A 1.2 kg display faces backward from a robot's torso and must stand off from the column behind it.

- Column: two uprights whose outer faces are 180 mm apart. Each outer face has an upright slot in the column's centre plane, for M5 screws 30 mm above and below the display's middle.
- Display: its flat back lies 111.5 mm from the column's centre plane. VESA 75 pattern, M4. Power and picture leads plug in at the middle of the back.
- A plate 176 mm wide lies across the uprights, between them and the display, and must stay clear.
- Load: a 100 N push on the glass, which is 346 mm wide.
- Yearly need: 100.

The display must be held well out from two side faces, so I fold a channel that straddles the column: mild steel, 2 mm, laser cut, two bends, zinc plated. Its legs lie flat on the uprights' outer faces and pass outside the 176 mm plate.

The web takes the four M4 screws and has a 44 mm hole for the leads. That hole leaves 60 mm of the 104 mm height. A 100 N push at the middle of the glass enters at the VESA holes, 53 mm from the legs: 50 N × 53 mm gives about 67 MPa on the 60 mm left at the lead hole. A push at the glass's side edge, 173 mm out, is worse: one leg takes 50 N + 100 N × 173 / 182 = 145 N, and 145 N × 53 mm on the 95 mm of height left at the VESA holes gives about 121 MPa, about half of the 235 MPa yield.

The legs are 123.5 mm long, 12 mm past the M5 screws. Two screws a side, 60 mm apart, keep the display from nodding. The 104 mm height leaves 22 mm from those screws to the edges.

The part in CadQuery (millimetres):

```python
"""Display bracket, drawn with the display's back on z = 0 and the column's centre plane at z = -111.5; +y is up on the robot."""

import cadquery as cq

WALL = 3  # formed ABS shells
SHEET = 2
CLEAR = {3: 3.4, 4: 4.5, 5: 5.5, 6: 6.6, 8: 9}
SIDES = (1, -1)
COLUMN_X = 75
PROFILE = 30
COLUMN_SIDE = COLUMN_X + PROFILE / 2
BACK_Y = 127
DISPLAY_CASE, DISPLAY_VESA, DISPLAY_BRACKET_H, DISPLAY_SCREWS = (351, 216, 12), 75, 104, (-30, 30)  # VESA 75
DISPLAY_BACK = BACK_Y - WALL - 0.5 - DISPLAY_CASE[2]
LEG_END = 12  # the legs reach this far past the middle of the M5 screws


def grid(x, y):
    return [(i * x / 2, j * y / 2) for i in SIDES for j in SIDES]


def channel(legs, length, t=SHEET):
    """A channel that straddles the column, its web's outside on z = 0 and its legs down, bent with an inside radius of t."""
    base = cq.Workplane("XY", origin=(0, 0, -legs))
    outside = (
        base.box(2 * (COLUMN_SIDE + t), length, legs, centered=(True, True, False))
        .edges("|Y and >Z")
        .fillet(2 * t)
    )
    inside = (
        base.box(2 * COLUMN_SIDE, length, legs - t, centered=(True, True, False))
        .edges("|Y and >Z")
        .fillet(t)
    )
    return outside.cut(inside)


DISPLAY_LEAD = 44

bracket = (
    channel(DISPLAY_BACK + LEG_END, DISPLAY_BRACKET_H)
    .faces(">Z")
    .workplane(origin=(0, 0, 0))
    .hole(DISPLAY_LEAD)
    .faces(">Z")
    .workplane(origin=(0, 0, 0))
    .pushPoints(grid(DISPLAY_VESA, DISPLAY_VESA))
    .hole(CLEAR[4])
    .faces(">X")
    .workplane(origin=(0, 0, -DISPLAY_BACK))
    .pushPoints([(v, 0) for v in DISPLAY_SCREWS])
    .hole(CLEAR[5])
)

result = bracket
```
